This block joins the two halves of a hand potato press at the front and hooks the press on a pot.

Take the pivot axis at mid-width as datum, x toward the cup, z up. A steel bush, 8 mm outside and 33 mm long, lies on the axis. Two 6 mm frame rods at y ±6 arrive from the cup side at z −32.8, bend down at x −8 on a 9 mm centre-line radius, and end at x −10.6, z −59.1. The upper lever's fork turns about the axis with 43 mm clear between its legs. Swung right over, the lever brings the plunger's hinge, 52.5 mm from the axis, to rest on your front face. The cup's wall stands at x 13.5, its bottom at z −101.

The lever pulls the bush up with 467 N at worst. The pot's rim may be up to 7 mm thick, with the cup hanging inside the pot. Expect 100 °C steam and dishwasher lye. We need 40,000 a year.

Holding a bush, gripping two bent rods and hooking a pot would take several steel pieces. One moulding in PA6 with 30% glass, shot over the rods and the bush, does it without fasteners.

The barrel is 14 mm across, 3 mm of plastic round the bush, and 33 mm wide, so it clears the fork by 5 mm a side. The bush spreads the pull to 467 / (8 × 33) = 1.8 MPa.

Below it a 4 mm plate leans 9.5°, and a 12 mm thick pad encloses the rods. Solid, that would sink and cool slowly. So pockets on both faces leave a 2.4 mm web with two ribs, and a slot from behind cores out the room between the rods.

The plate widens to a 40 mm tail, which stands outside the pot. A 20 mm wide hook reaches toward the cup and stops 4 mm short of it. A 7 mm rim seats about 4 mm above the hook's tip. The hook's root is cored from below.

The model, in CadQuery:

```python
"""Link."""

import cadquery as cq
import math

DRAFT = 1
CUP_H, CUP_T = 72, 0.8
ROD_D, ROD_CHAMFER, TIGHT_R = 6, 0.5, 9
RING_Z = CUP_H - CUP_T - ROD_D / 2
NOSE_Y = 6
KNEE_X, ANCHOR = -63, 60  # the ends turn down inside the link
PIVOT = cq.Vector(-55, 0, 101)
LINK_LEAN, LINK_L, TAIL_L, LINK_T, LINK_EDGE_R = 9.5, 65, 16, 4, 0.6
LINK_W, TAIL_W, BARREL_D, BARREL_BLEND_R = 33, 40, 14, 3
PAD_FRONT, PAD_TO, PAD_RAMP, PAD_BLEND_R = 6.7, 58, 5.5, 2
PAD_FROM = 28
PAD_BACK = 5.3
PAD_T, PAD_X = PAD_FRONT + PAD_BACK, (PAD_BACK - PAD_FRONT) / 2
RIB_Y, RIB_T, WEB_T, POCKET_Y, POCKET_R = 7, 3.2, 2.4, 13.5, 1.2
COLLAR_D, COLLAR_X, COLLAR_H, COLLAR_FLARE = 8, 3, 6, 12
HOOK_W = 20
HOOK = [(0, 15.5), (15.5, 12.5), (20.5, 5), (17.5, 3), (12.5, 9.5), (0, 5)]  # side view, from the tail's tip
HOOK_RADII = (9, 0.6, 0.6, 3)
HOOK_POCKET, HOOK_T = (10, 16), 3  # cores out the hook's root from below
SLOT_W, SLOT_WALL = 2.6, 3.3  # cores out the pad from behind
BACK_DROP = 0.5  # the pockets of the back reach lower
BUSH_D = 8


def at(place, *point):
    return cq.Vector(*(place * cq.Location(cq.Vector(*point))).toTuple()[0])


LEAN = cq.Location(cq.Vector(0, 0, 0), cq.Vector(0, 1, 0), LINK_LEAN)
TAIL_TIP = at(LEAN, 0, 0, -LINK_L) - cq.Vector(0, 0, TAIL_L)


def frame_end():
    """One end of the frame's rod, from its tip in the pad out through the collar."""
    tip = at(LEAN, PAD_X, NOSE_Y, -ANCHOR)
    knee = cq.Vector(KNEE_X - PIVOT.x, NOSE_Y, RING_Z - PIVOT.z)
    up = (knee - tip).normalized()
    lead = TIGHT_R * math.tan(up.getAngle(cq.Vector(1, 0, 0)) / 2)
    bend = knee - up * lead
    path = (
        cq.Workplane("XZ", origin=(0, NOSE_Y, 0))
        .moveTo(tip.x, tip.z)
        .lineTo(bend.x, bend.z)
        .tangentArcPoint((knee.x + lead, knee.z), relative=False)
        .lineTo(COLLAR_X + 1, knee.z)
    )
    return (
        cq.Workplane(cq.Plane(origin=tip, xDir=cq.Vector(0, 1, 0), normal=up))
        .circle(ROD_D / 2)
        .sweep(path)
        .faces("<Z")
        .edges()
        .chamfer(ROD_CHAMFER)
    )


def link_plate():
    """It leans down from the barrel, widens, and ends in an upright tail."""
    t = LINK_T / 2
    front = [at(LEAN, -t, 0, 0), at(LEAN, -t, 0, -LINK_L), TAIL_TIP + cq.Vector(-t, 0, 0)]
    back = [
        TAIL_TIP + cq.Vector(t - TAIL_L * math.tan(math.radians(DRAFT)), 0, 0),
        at(LEAN, t, 0, -LINK_L),
        at(LEAN, t, 0, 0),
    ]
    edge = [(TAIL_W / 2, TAIL_TIP.z), (LINK_W / 2 - LINK_EDGE_R - 0.1, 0)]
    outline = (
        cq.Workplane("YZ", origin=(-LINK_L, 0, 0))
        .polyline(edge + [(-y, z) for y, z in edge[::-1]])
        .close()
        .extrude(2 * LINK_L)
        .edges("|X")
        .edges("<Z")
        .fillet(2 * LINK_EDGE_R)
    )
    return (
        cq.Workplane("XZ", origin=(0, TAIL_W, 0))
        .polyline([(point.x, point.z) for point in front + back])
        .close()
        .extrude(2 * TAIL_W)
        .intersect(outline)
        .edges()
        .filter(lambda e: e.Length() > LINK_T + 1 and (e.Center().z < TAIL_TIP.z + 1 or abs(e.Center().y) > 1))
        .fillet(LINK_EDGE_R)
    )


def link_pocket(y0, y1):
    """A pocket of the back, beside a rib; its lower end slopes more than the link leans."""
    sections = [
        cq.Sketch()
        .rect(y1 - y0 + wider, 2 * (PAD_FROM + longer))
        .vertices()
        .fillet(POCKET_R)
        .moved(cq.Location(cq.Vector(0, 0, x)))
        for x, wider, longer in ((WEB_T / 2, 0, 0), (PAD_FRONT + 1, 0.5, 1.3))
    ]
    return (
        cq.Workplane("YZ", origin=(0, (y0 + y1) / 2, 0))
        .placeSketch(*sections)
        .loft()
        .faces("<X")
        .edges()
        .fillet(LINK_EDGE_R)
    )


def link_pockets():
    """Three a face, which leave two ribs between the barrel and the pad."""
    inner, outer = RIB_Y - RIB_T / 2, RIB_Y + RIB_T / 2
    row = [link_pocket(*span) for span in ((-POCKET_Y, -outer), (-inner, inner), (outer, POCKET_Y))]
    faces = (
        cq.Location(cq.Vector(0, 0, 0), cq.Vector(0, 0, 1), 180),
        cq.Location(cq.Vector(0, 0, -BACK_DROP)),
    )
    return [pocket.val().moved(LEAN * face) for face in faces for pocket in row]


def link_pad():
    """The raised middle over the frame's ends, upright."""
    t, end = LINK_T / 2, -PAD_TO - PAD_RAMP
    side = (
        cq.Workplane("XZ", origin=(0, LINK_W, 0))
        .polyline([
            (-PAD_FRONT, 0), (-PAD_FRONT, -PAD_TO), (-t, end),
            (t, end + 1), (PAD_BACK, -PAD_TO - 1), (PAD_BACK, 0),
        ])
        .close()
        .extrude(2 * LINK_W)
    )
    return (
        cq.Workplane("XY", origin=(0, 0, end))
        .moveTo(PAD_X, 0)
        .slot2D(2 * NOSE_Y + PAD_T, PAD_T, 90)
        .extrude(-end)
        .moveTo(0, 0)
        .rect(LINK_T, LINK_W - 2)
        .extrude(-end)
        .edges("|Z")
        .filter(lambda e: NOSE_Y + 1 < abs(e.Center().y) < NOSE_Y + PAD_FRONT)
        .fillet(PAD_BLEND_R)
        .intersect(side)
    )


def link_hook():
    """The pot rest, from the tail's tip."""
    hook = cq.Workplane("XZ", origin=(0, HOOK_W, 0)).polyline(HOOK).close().extrude(2 * HOOK_W)
    for (x, z), radius in zip(HOOK[1:], HOOK_RADII):
        hook = hook.edges(cq.selectors.NearestToPointSelector((x, 0, z))).fillet(radius)
    hook = hook.intersect(cq.Workplane("YZ").rect(HOOK_W, 3 * TAIL_L).extrude(max(HOOK)[0], taper=DRAFT))

    (_, root), (reach, knuckle) = HOOK[:2]
    under = (
        cq.Workplane("XZ", origin=(0, HOOK_W, 0))
        .polyline([(0, 0), (0, root - HOOK_T), (reach, knuckle - HOOK_T), (reach, 0)])
        .close()
        .extrude(2 * HOOK_W)
    )
    pocket = (
        cq.Workplane("XY", origin=((LINK_T + HOOK_POCKET[0]) / 2 - 0.1, 0, 0))
        .placeSketch(cq.Sketch().rect(*HOOK_POCKET).vertices().fillet(1))
        .extrude(TAIL_L, taper=DRAFT)
        .intersect(under)
    )
    return hook.cut(pocket)


def link_slot():
    """The room between the frame's ends, open to the back."""
    floor, top, bottom = SLOT_WALL - PAD_FRONT, -PAD_FROM - SLOT_WALL, 1 - LINK_L
    narrow = SLOT_W / 2
    wide = narrow + 2 * PAD_T * math.tan(math.radians(DRAFT))
    drafted = (
        cq.Workplane("XY", origin=(0, 0, -2 * LINK_L))
        .polyline([(-PAD_T, -narrow), (PAD_T, -wide), (PAD_T, wide), (-PAD_T, narrow)])
        .close()
        .extrude(2 * LINK_L)
    )
    return (
        cq.Workplane("XZ", origin=(0, SLOT_W, 0))
        .polyline([(floor, top), (floor, 1 - PAD_TO), (LINK_T / 2, bottom), (PAD_T, bottom), (PAD_T, top + 5)])
        .close()
        .extrude(2 * SLOT_W)
        .rotate((0, 0, 0), (0, 1, 0), LINK_LEAN)
        .intersect(drafted)
    )


def link_body():
    """The link's outer form, with the room of its inserts still filled."""
    half = LINK_W / 2 - 2 * LINK_EDGE_R
    blend = (
        cq.Workplane("XZ", origin=(0, half, 0))
        .circle(BARREL_D / 2 - 0.2)
        .extrude(2 * half)
        .moveTo(0, -BARREL_D / 2)
        .rect(LINK_T, BARREL_D)
        .extrude(2 * half)
        .edges("|Y")
        .filter(lambda e: -BARREL_D / 2 < e.Center().z < -1)
        .fillet(BARREL_BLEND_R)
    )
    link = (
        link_plate()
        .union(link_pad().val().moved(LEAN))
        .union(link_hook().translate(TAIL_TIP))
        .union(blend.val().moved(LEAN))
    )
    for pocket in link_pockets():
        link = link.cut(cq.Workplane(obj=pocket))

    barrel = (
        cq.Workplane("XZ", origin=(0, LINK_W / 2, 0))
        .circle(BARREL_D / 2)
        .extrude(LINK_W)
        .edges("%CIRCLE")
        .fillet(LINK_EDGE_R)
    )
    collars = (
        cq.Workplane("YZ", origin=(COLLAR_X - COLLAR_H, 0, 0))
        .pushPoints([(y, RING_Z - PIVOT.z) for y in (-NOSE_Y, NOSE_Y)])
        .circle(COLLAR_D / 2 + COLLAR_H * math.tan(math.radians(COLLAR_FLARE)))
        .extrude(COLLAR_H, taper=COLLAR_FLARE)
    )
    return link.union(barrel).union(collars).cut(link_slot())


bush = cq.Workplane("XZ", origin=(0, LINK_W / 2, 0)).circle(BUSH_D / 2).extrude(LINK_W)
rod = frame_end()

result = link_body().cut(bush).cut(rod).cut(rod.mirror("XZ"))
```
